In a robot's brake, a wave spring presses a stack of linings on the motor shaft. We need the piece between spring and upper lining. It must turn with the shaft, so that slipping happens only at the linings.

1. Shaft: 30 mm, with two flats 29 mm apart that run past this piece to the shaft's end.
2. Lining: 30 × 42 mm, friction 0.4; its upper face is the datum.
3. Spring: 30.4 × 42 mm, 5.2 mm free, 41 N/mm, touching at separate crests. Its far end is held 2.8 mm above the datum.
4. The spring must press with 120 to 140 N.
5. Torque from the lining: up to 1 N m.
6. Dry, inside a closed housing. It is fitted over the shaft's end by hand.

Quantity: 12,000 a year.

Thickness sets the spring force here. At 0.8 mm the spring is left 2.0 mm, so it presses with (5.2 − 2.0) × 41 = 131 N, in the middle of the band.

The outside is 42 mm, so the whole lining is covered and the spring's crests never touch it. The bore follows the shaft: round at 30.1 mm, cut by two flats 29.1 mm apart. That is 0.05 mm of play a side, enough to drop on by hand, and it turns less than 1° before the flats hold.

The lining's torque is 0.4 × 131 N × 18 mm = 0.94 N m. The flats' corners take it as a couple of about 120 N on an edge 0.8 mm thick, which calls for hard material. Hard spring strip also resists wear under the crests. A compound die blanks outline and bore in one stroke, which keeps them concentric.

CAD program (FreeCAD, mm):

```python
"""Large pressure washer."""

import FreeCAD as App
import Part
from FreeCAD import Vector


class LARGE:
    name = "Large"
    bearing = (30, 42, 7)  # 6806
    brake_spring = (30.4, 42, 0.45, 2.1)  # wave spring: bore, outside, sheet, height
    rear_flats = 29  # motor shaft


PRESSURE_T = 0.8
s = LARGE
s.shaft_r = s.bearing[0] / 2
s.friction_r = s.brake_spring[1] / 2

piece = Part.makeCylinder(s.friction_r, PRESSURE_T)
bore = Part.makeCylinder(s.shaft_r + 0.05, PRESSURE_T)
width = s.rear_flats + 0.1
flats = Part.makeBox(width, 2 * s.friction_r, PRESSURE_T, Vector(-width / 2, -s.friction_r, 0))
piece = piece.cut(bore.common(flats))

result = piece
Part.show(result)
```
